Design the lamination for a four-pole, three-phase servo motor. The stack is 100 mm long, and we need 500,000 sheets a year.

Measured from the motor's axis: the stack is shrunk into a frame bored to 119.8 mm, with 0.2 mm of interference. The rotor inside is 69.3 mm across and wants a gap of 0.35 mm.

The winding has 36 coil sides, evenly spaced, each of 46 wires of 0.8 mm. The wires are pulled in from the bore, a few at a time. Film of 0.25 mm lines each slot, and a cap of 0.35 mm closes it.

Flux density in the gap is 0.75 T at 140 Hz. Keep teeth and yoke below 1.7 T. While stacking, a key of 3 mm at the rim, 45° from a slot's middle, must line the sheets up.

At half a million a year a progressive die is the natural tool. The sheet is M400-50A, 0.5 mm thick, so 200 make the stack and eddy currents stay small at 140 Hz.

Outside is 120 mm, the bore 70 mm. Each slot's flanks open by 5° a side, half the slot pitch, which keeps the teeth parallel at 2.8 mm. They carry 0.75 × 6.1 / 2.8 = 1.63 T. Behind the slots the yoke is 10.3 mm deep and carries 0.75 × 70 / (4 × 10.3) = 1.27 T.

The slot ends in a round bottom of 2.7 mm radius, so the film folds without a sharp corner. Toward the bore, tooth tips 1 mm thick narrow the mouth to 2.2 mm: wide enough for two wires side by side, narrow enough to hold the cap. A half-round notch in the rim takes the key.

The part in CadQuery (millimetres):

```python
"""Stator sheet."""

import math
import cadquery as cq

SHEET_T = 0.5
STATOR_D, STATOR_BORE = 120, 70
SLOTS, SLOT_MOUTH, SLOT_TOP, SLOT_END, SLOT_R = 36, 2.2, 36, 47, 2.7  # SLOT_END: centre of the round bottom
SLOT_FLARE = 180 / SLOTS  # keeps the teeth parallel
NOTCH_D, STATOR_NOTCH = 3, 45  # a notch in each sheet takes the key of the stacking fixture


def slope(degrees):
    return math.tan(math.radians(degrees))


def polar(radius, degrees):
    return radius * math.cos(math.radians(degrees)), radius * math.sin(math.radians(degrees))


def slot_flank(inset, start):
    """Upper flank of the slot on +X, moved in by inset: its point at radius start, and where it meets the round bottom."""
    u, v = polar(SLOT_R - inset, 90 + SLOT_FLARE)
    return (start, v - (SLOT_END + u - start) * slope(SLOT_FLARE)), (SLOT_END + u, v)


def slot_outline(inset, start):
    (u0, v0), (u1, v1) = slot_flank(inset, start)
    return (
        cq.Workplane("XY")
        .moveTo(u1, v1)
        .lineTo(u0, v0)
        .lineTo(u0, -v0)
        .lineTo(u1, -v1)
        .threePointArc((SLOT_END + SLOT_R - inset, 0), (u1, v1))
        .close()
    )


slot = slot_outline(0, SLOT_TOP).extrude(SHEET_T).union(
    cq.Workplane("XY").center(STATOR_BORE / 2, 0).rect(4, SLOT_MOUTH).extrude(SHEET_T)
)
slots = (
    cq.Workplane("XY")
    .polarArray(0, 0, 360, SLOTS)
    .eachpoint(lambda loc: slot.val().moved(loc))
)
notch = cq.Workplane("XY").pushPoints([polar(STATOR_D / 2, STATOR_NOTCH)]).circle(NOTCH_D / 2).extrude(SHEET_T)

sheet = (
    cq.Workplane("XY")
    .circle(STATOR_D / 2)
    .circle(STATOR_BORE / 2)
    .extrude(SHEET_T)
    .cut(slots)
    .cut(notch)
)

result = sheet
```
